This part closes the bottom, front and rear of a robot's head case between two flat side plates of 2 mm steel. The plates are 370 mm long and 196 high, and the finished case is 180 wide. It stands on a 5 mm steel plate.

Datum is the case's underside, its middle and its front face. Inside, a tilt drive stands on two feet, centred 75.5 mm each side and reaching from 272 to 364 mm back. It puts up to 40 N m into its footing. Its shaft lies 175 high and 312 back. A 15 mm thick arm on the middle plane, with a 60 mm radius disc round the shaft and a 44 mm wide neck, swings from upright to horizontal toward the rear. Each foot has M6 threads 282, 316 and 348 back. The plate has 6.6 mm holes under the outer two and a 13 mm hole under the middle one, as room for a screw head. Four more M6 screws come up through the plate to hold the case, 75 each side of the middle, 18 and 210 back.

A 100 mm square circuit board sits centred 70 mm back. The front must take a 22 mm isolator and a 16 mm charging socket. The lid comes down over the rim, and two M5 screws hold it to the rear wall, 50 mm each side of the middle and 178 high. Dry, dusty air; 150 a year.

One strip of 2 mm S235, folded twice, gives front, floor and rear with only two bends. It is 176 mm wide, so the side plates close it to 180 and can be welded along the open edges. Laser and press brake need no tool of their own at this number.

The drive's 40 N m should not bend thin sheet. The floor therefore has 6.6 mm clearance holes under both feet, and four of the six screws pass on through the plate below. Those screws clamp the sheet between foot and plate. Four M6 nuts pressed into the floor hold the case itself.

The lowered arm crosses the rear wall between 153 and 197 mm high. A slot 18 mm wide, open at the top from 138, gives it 1.5 mm a side and 15 below.

The front has holes of 22.3 and 16.3 mm, 50 mm apart at height 130. Four pressed stand-offs, 90 mm apart, carry the board.

CAD program (CadQuery, mm):

```python
"""Case floor. x runs across from the middle, y to the rear and z up from the underside; the front face lies at y = -250."""

import cadquery as cq

SIDES = (-1, 1)
SHEET = 2
CLEAR = {3: 3.4, 4: 4.5, 5: 5.5, 6: 6.6, 8: 9, 10: 11, 12: 12.5}  # ISO 273 clearance holes, the M12 one closer than the standard
CLINCH = {4: (7.9, 2, 5.4), 5: (8.7, 2, 6.4), 6: (11, 4, 8.7)}  # clinch nuts: body, height, hole
STANDOFF_D = 4.2
SOCKET_HOLE = 16.3
SWITCH_HOLE = 22.3
BOARD_W = 100
BOARD_EDGE = 5
CASE_W, CASE_FRONT, CASE_REAR, CASE_H = 180, -250, 120, 196
LID_SCREW_H, LID_SCREW_X = 178, 50
SLOT_W = 18
SLOT_H = 138
HEAD_SCREW_X, HEAD_SCREW_YS = 75, (-232, -40)
HEAD_SWITCH_H, HEAD_CHARGE_X = 130, -50  # isolator and charging socket on the front wall
HEAD_BOARD_AT, HEAD_BOARD_L = (0, -180), 100
CASE_X = CASE_W / 2
TILT_Y = 62
CHEEK_X = 68
CHEEK_T = 15
DRIVE_SCREW_US = (-30, 36)
CHEEK_SCREW_U = 4


def corners(w, l, centre=(0, 0)):
    return [(centre[0] + s * w / 2, centre[1] + t * l / 2) for s in SIDES for t in SIDES]


def block(x0, x1, y0, y1, z0, z1):
    return cq.Workplane("XY").box(x1 - x0, y1 - y0, z1 - z0, centered=False).translate((x0, y0, z0))


def board_holes(w, l, centre=(0, 0)):
    return corners(w - 2 * BOARD_EDGE, l - 2 * BOARD_EDGE, centre)


HEAD_SCREWS = [(s * HEAD_SCREW_X, y) for s in SIDES for y in HEAD_SCREW_YS]
DRIVE_SCREWS = [(s * (CHEEK_X + CHEEK_T / 2), TILT_Y + u) for s in SIDES for u in DRIVE_SCREW_US]  # through the head plate as well
CHEEK_SCREWS = [(s * (CHEEK_X + CHEEK_T / 2), TILT_Y + CHEEK_SCREW_U) for s in SIDES]  # these hold the drive in the case on the bench
LID_SCREW_PLACES = [(s * LID_SCREW_X, LID_SCREW_H) for s in SIDES]

UNDERSIDE = cq.Workplane("XY")
FRONT = cq.Workplane("XZ", origin=(0, CASE_FRONT, 0))
REAR = cq.Workplane("XZ", origin=(0, CASE_REAR, 0))

half_w = CASE_X - SHEET
inside = (
    block(-half_w, half_w, CASE_FRONT + SHEET, CASE_REAR - SHEET, SHEET, CASE_H)
    .edges("|X and <Z")
    .fillet(SHEET)
)

floor = (
    block(-half_w, half_w, CASE_FRONT, CASE_REAR, 0, CASE_H)
    .edges("|X and <Z")
    .fillet(2 * SHEET)
    .cut(inside)
    .cut(block(-SLOT_W / 2, SLOT_W / 2, 0, CASE_REAR, SLOT_H, CASE_H))
)
floor = (
    floor.copyWorkplane(UNDERSIDE)
    .pushPoints(HEAD_SCREWS)
    .circle(CLINCH[6][2] / 2)
    .cutBlind(SHEET)
    .copyWorkplane(UNDERSIDE)
    .pushPoints(DRIVE_SCREWS + CHEEK_SCREWS)
    .circle(CLEAR[6] / 2)
    .cutBlind(SHEET)
    .copyWorkplane(FRONT)
    .pushPoints([(0, HEAD_SWITCH_H)])
    .circle(SWITCH_HOLE / 2)
    .cutBlind(-SHEET)
    .copyWorkplane(FRONT)
    .pushPoints([(HEAD_CHARGE_X, HEAD_SWITCH_H)])
    .circle(SOCKET_HOLE / 2)
    .cutBlind(-SHEET)
    .copyWorkplane(UNDERSIDE)
    .pushPoints(board_holes(BOARD_W, HEAD_BOARD_L, HEAD_BOARD_AT))
    .circle(STANDOFF_D / 2)
    .cutBlind(SHEET)
    .copyWorkplane(REAR)
    .pushPoints(LID_SCREW_PLACES)
    .circle(CLINCH[5][2] / 2)
    .cutBlind(SHEET)
)

result = floor
```
